Needed: 5,000 a year of the plate that closes one side of a prosthetic palm and forms its outer finger. Datum: wrist centre; x forward, z up, y outward from the hand's middle plane.

- Inner neighbour: a plate with its face at y 5, and holes of 4.1 mm at (33.2, −21.3) and 4.2 mm at (21, 16.8). Two spring seats stand out from that face: to y 11.8 at x 31.3 to 33.3, z −18.7 to −13.9; and to y 8.6 at x 12.8 to 15.7, z 8.4 to 11.9.
- Two 5 mm axles, at (18, 1.5) and (24.5, −11.5), end at y 18.5 and are tapped M3.
- A 10 mm wide digit swings on the first axle between y 5 and 16. Stop it open, when its straight back, 4.5 mm from the axle, stands at 52.5°; and shut, when its underside, 8 mm from the axle, tips 2° below level. It opens with a 0.06 J blow.
- Pawls fill y 5.3 to 11.8 on the second axle. The digit's ratchet, of radius 11, fills y 5.2 to 15.8 on the first.
- Behind the plate, a wrist collar of radius 20 ends at x 12.5.
- A keyed rubber pad at y 20.6, on an arc of radius 75 about (58, 55), takes 44 N. Its key is 2.9 mm wide and 1.45 mm deep.
- It goes on last, straight along y, touching no spring.
- Limits: y 30, x 105.

This plate goes on last, straight along the axles, so I also mould it in that direction. It is a shell of glass-filled nylon with walls about 3 mm thick, and one slide forms the pad's groove. Only the finger is solid, from x = 43 on, and 6 to 7 mm deep. It cools last and may hold voids, so feed the mould there, and saw the first fingers open to look.

Draft lowers the gripping face by 0.16 mm at y = 20.6. A groove cut 1.5 mm deep from the undrafted arc would leave only 1.34 mm for the pad's key of 1.45 mm, so I set the whole groove 0.15 mm lower. That leaves 1.48 mm, and keeps the groove 3 mm wide at the face.

Blind seats of 4.95 mm locate the axles' ends. Outside each, a 1.5 mm floor is nipped between axle and screw head, so two M3 screws hold the plate. Two 4 mm pegs, 3 mm long, key it to its neighbour.

The opening digit strikes a rib, 5.6 mm wide, that ends in one of those pegs. The blow so passes into the inner plate, while the thin edge of the slot beyond the rib leans 5 degrees clear. A sill 8.6 mm below the digit's axle stops the shut digit.

A boss round the second axle reaches in to y = 11.9 and keeps the pawls in place. The finger is 10 mm wide, from y = 16 to 26, and ends at x = 90.5. The inside has no spring seats, so nothing has to be aligned blind.

The model, in CadQuery:

```python
"""Near side plate. It is built toward +y, which is outward as in the brief; the last step mirrors it, so the finished plate lies at negative y."""

import math
import cadquery as cq

DRAFT = 1
WALL = 3
RIB = 2
WRIST_R = 20
SEAM_X = 12.5
SKIN = [(SEAM_X, WRIST_R, WRIST_R, WRIST_R, 2, 0), (20, 21.6, 21.2, 21.5, 2.7, 0.03), (27.5, 23.4, 22.7, 23.7, 4.2, 0.05),
        (35, 24.9, 23.6, 25.5, 6.5, 0.06), (42.5, 25.6, 24, 26.8, 9, 0.06), (50, 26, 23.9, 27.3, 11, 0.06),
        (57.5, 26, 23.2, 27.4, 12, 0.06), (65, 26, 23, 27, 12, 0.06), (72.5, 26, 23, 25.9, 12, 0.06),
        (80, 26, 23, 23.7, 12, 0.06), (87.5, 26, 23, 20.4, 12, 0.06), (95, 26, 23, 16, 12, 0.06)]
FINGER_W, FINGER_PITCH = 10, 21
SLOT_IN, SLOT_OUT = FINGER_W / 2, FINGER_PITCH - FINGER_W / 2
OUTER_TIP = 90.5
PRONG_TIP = 58.5
GRIP_CENTRE, GRIP_R = (58, 55), 75  # the arc of the fingers' gripping face
UPPER_SCALLOP, UPPER_SCALLOP_R = (53, 5), 9
LOWER_SCALLOP = (47, -8.6)
TIP_R = 2.2
OUTER_EDGE_R = 1.8
INNER_EDGE_R = 1
SLOT_END, SLOT_END_R = 28.4, 0.4
WEB_X = 35.5  # where the slots end on the back of the hand
ROOT_WALL = [(43, -21.6, 1), (37.2, -17.6, 4), (34.4, -11, 5), (34.4, -4, 5)]
THROAT_WALL = [(41.6, 3, 3), (41.6, 9.5, 6), (48, 16.2, 6), (PRONG_TIP - WALL, 16.2, 1.5)]
PAD_FROM = -8
PAD_TO = 22
GROOVE_W, GROOVE_DEPTH, GROOVE_DRAFT = 3, 1.5, 5
FINGER_GROOVE = (GRIP_CENTRE, GRIP_R, (PAD_FROM + 0.6, PAD_TO - 2), 45)  # arc, ends and the way in
GROOVE_SHIFT = 0.4  # the outer fingers' pads stand this far inward
PAD_SINK = 0.15  # and this much lower, with their grooves, by the draft of their faces
DIGIT_AXIS = (18, 1.5)
PAWL_AXIS = (24.5, -11.5)
DIGIT_OPEN, LAST_CLICK = 42, -18  # degrees, from the pose in which the digit's back slopes at DIGIT_BACK_SLOPE
DIGIT_SHUT = LAST_CLICK - 2  # the sill leaves the last pawl room to drop in
AXLE_D = 5
AXLE_L = 37
AXLE_BOSS_D = 9
FIT = 0.05
SIDE_PLAY = 0.2
PEG, PEG_D, PEG_L = (33.2, -21.3), 4, 3  # keys the middle plate to the side plates
STOP_PEG, STOP_RIB_W, STOP_CORE_L = (21, 16.8), 5.6, 7  # a rib under the slot's end stops the opening digit, and its peg passes the blow to the middle plate
STOP_RUN, LIP_RELIEF = (12, 15.8), 5  # the rib's face lies so far along the digit's back; beyond it the slot's lip leans clear by so many degrees
SCREW_SEAT_Y, SCREW_HEAD_D, EDGE_BREAK = 20, 5.7, 0.3
M3_CLEAR = 3.4
DIGIT_BACK, DIGIT_BACK_SLOPE = 4.5, 10.5  # offset and slope of the straight back
DIGIT_BELLY = 8  # offset of the straight underside, which lies level on the last click
SILL = DIGIT_AXIS[1] - (DIGIT_BELLY + (WEB_X - DIGIT_AXIS[0]) * math.sin(math.radians(LAST_CLICK - DIGIT_SHUT))) / math.cos(math.radians(LAST_CLICK - DIGIT_SHUT))
TOOTH_TIP_R = 11
RATCHET_ROOM_R = TOOTH_TIP_R + 0.25
PAWL_W = 3.2
PAWL_GAP = 0.1
PAWL_IN = SLOT_IN + SIDE_PLAY + PAWL_GAP  # so that the whole width of each tooth bears
PAWL_YS = [PAWL_IN + PAWL_W / 2 + k * (PAWL_W + PAWL_GAP) for k in range(2)]  # long, short
PAWL_OUT = PAWL_YS[1] + PAWL_W / 2
PAWL_SPRING_Z = -16.3
SPRING_SEAT_H = 4.8
PEG_CORE_D = 2


def polar(radius, angle, about=(0, 0)):
    return about[0] + radius * math.cos(math.radians(angle)), about[1] + radius * math.sin(math.radians(angle))


def along(offset, slope, run, about=(0, 0)):
    """A point on the line of that slope which passes "about" at that offset."""
    return polar(run, slope, polar(offset, slope + 90, about))


def bearing(start, end):
    return math.degrees(math.atan2(end[1] - start[1], end[0] - start[0]))


def arc(centre, radius, start, end):
    """The middle and the end of an arc between two angles, as a step of a loop."""
    return polar(radius, (start + end) / 2, centre), polar(radius, end, centre)


def loop(*steps):
    """Edges of a counterclockwise loop. A step is the end of a line, or the middle and the end of an arc; the last is a line."""
    edges, here = [], cq.Vector(*steps[-1])
    for step in steps:
        if isinstance(step[0], tuple):
            middle, end = (cq.Vector(*p) for p in step)
            edges.append(cq.Edge.makeThreePointArc(here, middle, end))
        else:
            end = cq.Vector(*step)
            edges.append(cq.Edge.makeLine(here, end))
        here = end
    return edges


def outline(*corners):
    """A counterclockwise polygon through corners (u, v) or (u, v, radius)."""
    steps = []
    for before, corner, after in zip(corners[-1:] + corners[:-1], corners, corners[1:] + corners[:1]):
        if len(corner) == 2:
            steps.append(corner)
            continue
        at, r = cq.Vector(*corner[:2]), corner[2]
        m, n = ((cq.Vector(*c[:2]) - at).normalized() for c in (before, after))
        half = m.getAngle(n) / 2
        reach = r / math.tan(half)
        middle = at + (m + n).normalized() * (r / math.sin(half) - r)
        steps += [(at + m * reach).toTuple(), (middle.toTuple(), (at + n * reach).toTuple())]
    return loop(*steps)


def inset(edges, by):
    """A counterclockwise loop of lines and arcs, moved inward."""
    up = cq.Vector(0, 0, 1)
    corners = []
    for before, edge in zip(edges[-1:] + edges[:-1], edges):
        m, n = up.cross(before.tangentAt(1)), up.cross(edge.tangentAt(0))
        corners.append(edge.startPoint() + (m + n) * (by / (1 + m.dot(n))))
    return [cq.Edge.makeLine(a, b) if e.geomType() == "LINE"
            else cq.Edge.makeThreePointArc(a, e.positionAt(0.5) + up.cross(e.tangentAt(0.5)) * by, b)
            for e, a, b in zip(edges, corners, corners[1:] + corners[:1])]


def prism(edges, start, end, draft=DRAFT):
    """The loop drawn along y from start to end, narrowing by the draft."""
    narrower = abs(end - start) * math.tan(math.radians(draft))
    wires = [cq.Wire.assembleEdges(rim).moved(cq.Plane.named("XZ", (0, y, 0)).location)
             for y, rim in ((start, edges), (end, inset(edges, narrower)))]
    return cq.Solid.makeLoft(wires, True)


def disc(centre, d, start, end, draft=0):
    """A round drawn along y from start to end, narrowing by the draft."""
    base = cq.Workplane("XZ", origin=(centre[0], start, centre[1])).circle(d / 2)
    if not draft:
        return base.extrude(start - end)
    narrower = abs(end - start) * math.tan(math.radians(draft))
    return base.workplane(offset=start - end).circle(d / 2 - narrower).loft(ruled=True)


def section(x, half, top, back, full, crown):
    """Half of the palm's outline across x."""
    points = []
    for k in range(-16, 17):
        c, s = polar(1, k * 180 / 32)
        r = (abs(c) ** full + abs(s) ** full) ** (-1 / full)
        points.append(cq.Vector(x, half * r * c, (top if k > 0 else back) * r * s * (1 - crown * (r * c) ** 2)))
    skin = cq.Edge.makeSpline(points, tangents=[cq.Vector(0, 1, 0), cq.Vector(0, -1, 0)], parameters=list(range(33)))
    return cq.Wire.assembleEdges([skin, cq.Edge.makeLine(points[-1], points[0])])


def skin(wall=0.0):
    """The +y half of the hand's outer form, or of the room inside a wall."""
    rows = [(x - bool(wall), half - wall, top - wall, back - wall, full, crown) for x, half, top, back, full, crown in SKIN]
    return cq.Workplane(obj=cq.Solid.makeLoft([section(*row) for row in rows]))


def grip_profile(tip):
    """Seen along y: prong, scalloped throat and finger."""
    lower_r = GRIP_R - math.dist(GRIP_CENTRE, LOWER_SCALLOP)
    root = bearing(GRIP_CENTRE, LOWER_SCALLOP)
    lip = UPPER_SCALLOP[1] + UPPER_SCALLOP_R
    # centres of the roundings at the finger's tip and between the scallops
    nose_x = tip - TIP_R
    nose = (nose_x, GRIP_CENTRE[1] - math.sqrt((GRIP_R + TIP_R) ** 2 - (nose_x - GRIP_CENTRE[0]) ** 2))
    a, b, span = lower_r + TIP_R, UPPER_SCALLOP_R + TIP_R, math.dist(LOWER_SCALLOP, UPPER_SCALLOP)
    turn = math.degrees(math.acos((a ** 2 + span ** 2 - b ** 2) / (2 * a * span)))
    cusp = polar(a, bearing(LOWER_SCALLOP, UPPER_SCALLOP) + turn, LOWER_SCALLOP)
    at_nose = bearing(GRIP_CENTRE, nose)
    at_lower, at_upper = bearing(LOWER_SCALLOP, cusp), bearing(UPPER_SCALLOP, cusp) % 360
    return loop(
        (0, -35), (tip, -35), (tip, nose[1]),
        arc(nose, TIP_R, 0, at_nose + 180),
        arc(GRIP_CENTRE, GRIP_R, at_nose, root),
        arc(LOWER_SCALLOP, lower_r, root + 360, at_lower),
        arc(cusp, TIP_R, at_lower - 180, at_upper - 180),
        arc(UPPER_SCALLOP, UPPER_SCALLOP_R, at_upper, 90),
        (PRONG_TIP - TIP_R, lip),
        arc((PRONG_TIP - TIP_R, lip + TIP_R), TIP_R, -90, 0),
        (PRONG_TIP, 35), (0, 35),
    )


def slot_room(top):
    """The room of a digit. Its end faces the stop rib, which the digit meets when open."""
    slope, belly = DIGIT_BACK_SLOPE + DIGIT_OPEN, DIGIT_AXIS[1] - DIGIT_BELLY
    low, high = (along(DIGIT_BACK, slope, run, DIGIT_AXIS) for run in STOP_RUN)
    lip = polar(10, slope + LIP_RELIEF, high)
    profile = outline((WEB_X, -45), (110, -45), (110, 45), (lip[0], 45), lip, high, low, (low[0], belly), (WEB_X, belly))
    return prism(profile, SLOT_IN - 1, top, 0.6 * DRAFT)


def sill_room():
    """Over the sill, which stops the digit past its last click."""
    return prism(outline((DIGIT_AXIS[0], SILL), (WEB_X + 2, SILL), (WEB_X + 2, SILL + 3), (DIGIT_AXIS[0], SILL + 3)), SLOT_IN - 1, SLOT_OUT, 0.6 * DRAFT)


def groove_ends(centre, radius, angles, pull, reach):
    """Seen along y: both ends of a pad's groove lean along the mould's slide, with draft."""
    first, last = (polar(radius, angle - 90, centre) for angle in angles)
    return [polar(-12, pull + 2, first), polar(-12, pull - 2, last), polar(reach, pull - 2, last), polar(reach, pull + 2, first)]


def pad_groove(centre, radius, angles, pull):
    """The groove in a gripping face."""
    lean = math.tan(math.radians(GROOVE_DRAFT))
    rows = [(radius + depth, GROOVE_W / 2 - depth * lean) for depth in (-0.5, GROOVE_DEPTH)]
    ends = cq.Workplane("XZ").polyline(groove_ends(centre, radius, angles, pull, 20)).close().extrude(5, both=True)
    return (
        cq.Workplane("XY", origin=(centre[0], 0, centre[1]))
        .polyline([*rows, *[(r, -y) for r, y in rows[::-1]]]).close()
        .revolve(360, (0, 0, 0), (0, 1, 0))
        .intersect(ends)
    )


def edges_at(part, y, past):
    return part.edges().filter(lambda e: all(abs(e.positionAt(t).y - y) < 0.01 for t in (0, 0.5, 1))
                               and max(e.startPoint().x, e.endPoint().x) > past)


def behind_seam(y):
    """Cuts the palm's rear face, with its draft."""
    lean = 30 * math.tan(math.radians(DRAFT))
    return (
        cq.Workplane("XY", origin=(0, 0, -40))
        .polyline([(-5, y), (SEAM_X, y), (SEAM_X + lean, y + 30), (-5, y + 30)]).close()
        .extrude(80)
    )


def side_room():
    """The hollow of a side plate, less its bosses and its web."""
    back, step = WEB_X - RIB, PAWL_SPRING_Z - SPRING_SEAT_H / 2 - SIDE_PLAY
    front = PEG[0] - PEG_D / 2 - 0.5
    hollow = outline((5, -30), (43, -30), *ROOT_WALL, *THROAT_WALL, (PRONG_TIP - WALL, 30), (5, 30))
    hub_room = outline((11, -7.5), (13, -8.8), (17, -10), (22, -10), (25, -4), (25, 6), (20, 9.3), (11, 9.3))
    pawl_room = outline((11, -12.6), (18, -14.8), (18, -6), (11, -6))
    (x, z), r = STOP_PEG, STOP_RIB_W / 2
    stop_rib = loop((x - r, z), ((x, z - r), (x + r, z)), (x + r, 30), (x - r, 30))
    web = outline((back, SILL), (back, step), (front, step), (front, -32), (WEB_X, -32), (WEB_X, SILL))
    tooth_room = disc(DIGIT_AXIS, 2 * RATCHET_ROOM_R, PAWL_OUT, SLOT_OUT, DRAFT / 2).intersect(
        disc(PAWL_AXIS, 2 * AXLE_D, PAWL_OUT, SLOT_OUT, DRAFT / 2))
    return (
        skin(WALL)
        .intersect(prism(hollow, SLOT_IN - 1, 30))
        .union(prism(hub_room, SLOT_IN - 1, SLOT_OUT, DRAFT / 2))
        .union(prism(pawl_room, SLOT_IN - 1, PAWL_OUT + 2 * SIDE_PLAY, DRAFT / 2))
        .cut(disc(DIGIT_AXIS, AXLE_BOSS_D, SLOT_OUT, 30, -DRAFT))
        .cut(disc(PAWL_AXIS, AXLE_D + WALL, PAWL_OUT + PAWL_GAP, 30, -DRAFT))
        .union(tooth_room)  # the teeth pass that boss
        .cut(prism(web, SLOT_IN, 30, -DRAFT / 2))
        .cut(prism(stop_rib, SLOT_IN, 30, -DRAFT / 2))
    )


def axle_seats():
    """Blind seats for the two axles."""
    return [disc(at, AXLE_D - FIT, SLOT_IN, AXLE_L / 2) for at in (DIGIT_AXIS, PAWL_AXIS)]


def peg(centre):
    return disc(centre, PEG_D, SLOT_IN, SLOT_IN - PEG_L).edges("<Y").chamfer(EDGE_BREAK)


def stop_core():
    """Cores the stop rib through its peg."""
    return disc(STOP_PEG, PEG_CORE_D, SLOT_IN - PEG_L, SLOT_IN - PEG_L + STOP_CORE_L, DRAFT)


def screw_holes():
    holes = [disc(at, M3_CLEAR, AXLE_L / 2, SCREW_SEAT_Y) for at in (DIGIT_AXIS, PAWL_AXIS)]
    return holes + [disc(at, SCREW_HEAD_D + 0.3, SCREW_SEAT_Y, 30, -DRAFT) for at in (DIGIT_AXIS, PAWL_AXIS)]


def side_form():
    """A side plate's outer form: its share of the palm's taper, one finger and one prong."""
    form = (
        skin()
        .intersect(prism(grip_profile(OUTER_TIP), SLOT_IN, 30, 0.6 * DRAFT))
        .cut(slot_room(SLOT_OUT))
        .cut(behind_seam(SLOT_IN))
    )
    outer = max(form.faces().vals(), key=lambda f: f.Area()).Edges()
    rim = [e for e in outer if e.positionAt(0.5).y > SLOT_OUT + 1 and e.positionAt(0.5).x > WEB_X]
    form = form.newObject(rim).fillet(OUTER_EDGE_R).clean()
    form = edges_at(form, SLOT_OUT, WEB_X + 1).fillet(INNER_EDGE_R).clean()
    slot_end = cq.Vertex.makeVertex(SLOT_END, FINGER_PITCH / 2, 23)
    nearest = min(form.edges().vals(), key=lambda e: e.distance(slot_end))
    form = form.newObject([nearest]).fillet(SLOT_END_R).clean()
    return form.cut(sill_room())


def side_plate():
    plate = side_form().cut(side_room())
    for hole in [*axle_seats(), *screw_holes()]:
        plate = plate.cut(hole)
    return (
        plate
        .cut(pad_groove(*FINGER_GROOVE).translate((0, FINGER_PITCH - GROOVE_SHIFT, -PAD_SINK)))
        .union(peg(PEG))
        .union(peg(STOP_PEG))
        .cut(stop_core())
    )


result = side_plate().mirror("XZ")
```
